- Holds a spindle unit on the flange of its floating sleeve, and comes off for service.
- Datum: the flange's front face.
- The flange is Ø72, with four M3 threads on a 65 mm circle, one of them at 180°. They take M3 × 14 screws at 1 N m.
- The spindle's collar, Ø60 × 3, stands on the flange; in front of it the body is Ø58.
- An air fitting with a Ø6.8 neck and a Ø7.2 washer enters the body radially, 5.5 mm in front of the flange, at 168°.
- A 30 N side load acts 119 mm in front of the flange.
- Chips and dust, no coolant.
- Quantity: 300 a year.

The ring must press the collar and nothing else, so it starts 0.2 mm clear of the flange and bears only with its inner lip. With a thread factor of 0.2, four screws at 1 N m give about 4 × 1,670 = 6,700 N. After the lip's edge break, the contact runs from Ø58.7 to Ø60, or about 117 mm² without the fitting hole's gap, which makes 57 MPa. Anodised 6061 takes that, so I turn the ring from it and drill it.

Its front face lies 11.5 mm in front of the flange, so the ring itself is 11.3 mm high, which gives the Ø7.5 fitting hole material above and below. The screw heads are sunk 3.2 mm, just below the face, and leave 5.7 mm of screw in the flange.

The fitting hole lies 12° away from the nearest screw. That leaves about 1 mm of wall to the recess for the screw's head; on the same line the two would cut into each other.

CAD program (FreeCAD, mm):

```python
"""Clamp ring. z = 0 is the flange's front face, and +Z points forward.

The ring is drawn with its fitting hole at 180 degrees. In place it is turned by INLET_TURN, which brings the hole to 168 degrees and a screw to 180.
"""

import FreeCAD as App
import Part
from FreeCAD import Vector

RING_D = 72
M3_HEAD_DEPTH = 3.2
CLAMP_GAP = 0.2  # stays open between ring and flange, so that the ring bears only on the collar
FLANGE_Z = 40
RING_L = 11.5
CLAMP_SCREWS = 4
CLAMP_PCD = 65
INLET_TURN = -12
INLET_Z = 45.5
INLET_HOLE = 7.5
CYLINDER_D = 58
COLLAR_D = 60
COLLAR_L = 3


def section(*corners):
    """Half section of a round piece: corners are (diameter, z) or (diameter, z, chamfer)."""
    points = [Vector(corner[0] / 2, 0, corner[1]) for corner in corners]
    outline = []
    for i, (point, corner) in enumerate(zip(points, corners)):
        neighbours = (points[i - 1], points[(i + 1) % len(points)])
        outline += [point + (other - point).normalize() * corner[2] for other in neighbours] if len(corner) > 2 else [point]
    return Part.Face(Part.makePolygon(outline + [outline[0]]))


ring = section((COLLAR_D + 0.1, CLAMP_GAP), (RING_D, CLAMP_GAP, 0.2), (RING_D, RING_L, 0.2), (CYLINDER_D + 0.1, RING_L), (CYLINDER_D + 0.1, COLLAR_L, 0.3),
               (COLLAR_D + 0.1, COLLAR_L)).revolve(Vector(0, 0, 0), Vector(0, 0, 1), 360)

for i in range(CLAMP_SCREWS):
    turn = App.Rotation(Vector(0, 0, 1), -INLET_TURN + i * 360 / CLAMP_SCREWS)
    place = turn.multVec(Vector(CLAMP_PCD / 2, 0, 0))
    ring = ring.cut(Part.makeCylinder(1.7, RING_L + 1, place))
    ring = ring.cut(Part.makeCylinder(2.9, M3_HEAD_DEPTH + 1, place + Vector(0, 0, RING_L - M3_HEAD_DEPTH)))

ring = ring.cut(Part.makeCylinder(INLET_HOLE / 2, 10, Vector(-CLAMP_PCD / 2 - 5, 0, INLET_Z - FLANGE_Z), Vector(1, 0, 0)))

result = ring
Part.show(result)
```
